- Stiffens the front wall of a robot's sheet-metal tub, where suspension and lifting handle pull on it.
- Datum: the centre plane and the ground; y across, z up.
- Behind it: a flat 2 mm wall, 200 mm wide, with side walls at its edges. M5 screws come through it at y = ±90, z = 204, 240 and 276.
- In front: a fork on two M6 screws at y = 0, z = 229.5 and 256.5, and two handle stays on M6 screws at y = ±74, z = 260. These screws go in from behind, before the plate meets the wall.
- Above: the seal under a lid, which slopes down forward by 8 degrees, from z = 292.4 at the wall. Two M4 screws, square to it, enter at y = ±37, 4.7 mm ahead of the wall.
- Loads: 1.3 kN forward or back at the fork; 250 N up, 127 mm ahead of the wall.
- 40 a year, outdoors.

A pull in the middle has to reach the side walls, since the thin front wall would bulge. So the plate spans 196 mm, with its M5 threads in two columns close to those walls.

Between the columns, 1.3 kN bends it with 1,275 N × 180 mm / 4 = 57 N m. At the middle, less the two countersinks, an 8 mm plate of 6061-T6 sees 79 MPa. At 4 mm it would be four times that, beyond yield.

The M6 holes are countersunk from behind, with the heads 0.2 mm below the face, so the plate lies flat on the wall.

The outline is laser cut. The top edge is then milled to 8 degrees, and tapped M4 square to the slope, 9 mm deep. That edge backs the lid's front, so no extra rail is needed. Powder coat finishes it.

CAD program (FreeCAD, mm):

```python
"""Nose plate."""

import FreeCAD as App
import Part
from FreeCAD import Vector

WHEELBASE = 380
PIVOT_Z = 205
HORN_H = 38
LINK_Z = PIVOT_Z + HORN_H
BLOCK_SCREW_Z = 13.5
NOSE_T, NOSE_PLATE_HALF, NOSE_Z, NOSE_BLANK_Z, NOSE_SCREW_Y, NOSE_SCREW_PITCH = 8, 98, 240, (196, 293), 90, 36
TUB_FRONT = -185
TUB_TOP = 310
NOSE_X = TUB_FRONT - NOSE_T
CREASE_X = -60
SLOPE = 8
CROSS_SCREW_Y, HATCH_CROSS_X = 37, (-131, -11)  # screws in the lids' cross edges, which squeeze the gaskets there
HANDLE_Y = 74
HANDLE_Z = 260
PITCH = {3: 0.5, 4: 0.7, 5: 0.8, 6: 1, 8: 1.25, 10: 1.5, 12: 1.5, 16: 1.5, 20: 1.5, 22: 1.5}
CLEAR = {3: 3.4, 4: 4.5, 5: 5.5, 6: 6.6, 8: 9, 10: 10.2, 12: 12.3, 16: 16.3, 20: 20.3, 22: 22.3}
SUNK = 0.2  # countersunk heads below the face
SIGNS = (-1, 1)


def holes(points, d, depth=None, on=App.Placement()):
    """Holes into the face "on", or right through."""
    down = on.Rotation.multVec(Vector(0, 0, -1))
    start, length = (0, depth) if depth else (WHEELBASE, 2 * WHEELBASE)
    return [Part.makeCylinder(d / 2, length, on.multVec(Vector(x, y, start)), down) for x, y in points]


def tap_drill(size):
    return round(size - PITCH[size] + 0.001, 1)


def drill_depth(size, thread_depth):
    return thread_depth + 2.5 * PITCH[size]


def tapped(points, size, depth, on):
    """Blind tapped holes, with the drilled room under the thread."""
    return holes(points, size, depth, on) + holes(points, tap_drill(size), drill_depth(size, depth), on)


def sink_d(size):
    return 2.24 * size + 2 * SUNK  # ISO 10642


def countersunk(points, size, z):
    r, sink_r = CLEAR[size] / 2, sink_d(size) / 2
    sinks = [Part.makeCone(sink_r, r, sink_r - r, Vector(x, y, z), Vector(0, 0, -1)) for x, y in points]
    return holes(points, CLEAR[size]) + sinks


def slope(z):
    """The lid's slope, through height z at x = CREASE_X."""
    return App.Placement(Vector(CREASE_X, 0, z), App.Rotation(Vector(0, 1, 0), -SLOPE))


BLOCK_SCREWS = [(0, LINK_Z + s * BLOCK_SCREW_Z) for s in SIGNS]
NOSE_SCREWS = [(s * NOSE_SCREW_Y, NOSE_Z + k * NOSE_SCREW_PITCH) for s in SIGNS for k in (-1, 0, 1)]
HANDLE_SCREWS = [(s * HANDLE_Y, HANDLE_Z) for s in SIGNS]
HATCH_NOSE_SCREWS = [(HATCH_CROSS_X[0], s * CROSS_SCREW_Y) for s in SIGNS]
TUB_SLOPE = slope(TUB_TOP)
NOSE_FACE = App.Placement(Vector(NOSE_X, 0, 0), App.Rotation(Vector(0, 1, 0), Vector(0, 0, 1), Vector(1, 0, 0), "ZXY"))
NOSE_THREAD_L = 9
NOSE_EDGE = NOSE_FACE.inverse() * TUB_SLOPE


def nose_blank():
    blank = Part.makeBox(2 * NOSE_PLATE_HALF, NOSE_BLANK_Z[1] - NOSE_BLANK_Z[0], NOSE_T, Vector(-NOSE_PLATE_HALF, NOSE_BLANK_Z[0], 0))
    return blank.makeFillet(6, [e for e in blank.Edges if e.BoundBox.ZLength > NOSE_T / 2])


def make_nose_plate():
    """Leads the forces of the fork and the handle to the tub's side walls; its top edge carries the lid's front. Drawn with y up, as seen from behind."""
    above = Part.makeBox(2 * WHEELBASE, 2 * WHEELBASE, WHEELBASE, Vector(-WHEELBASE, -WHEELBASE, 0))
    plate = nose_blank().cut(above.transformed(NOSE_EDGE.toMatrix()))
    tools = holes(NOSE_SCREWS, 5)
    tools += countersunk(BLOCK_SCREWS + HANDLE_SCREWS, 6, NOSE_T)
    tools += tapped(HATCH_NOSE_SCREWS, 4, NOSE_THREAD_L, NOSE_EDGE)
    return plate.cut(tools).removeSplitter()


result = make_nose_plate()
Part.show(result)
```
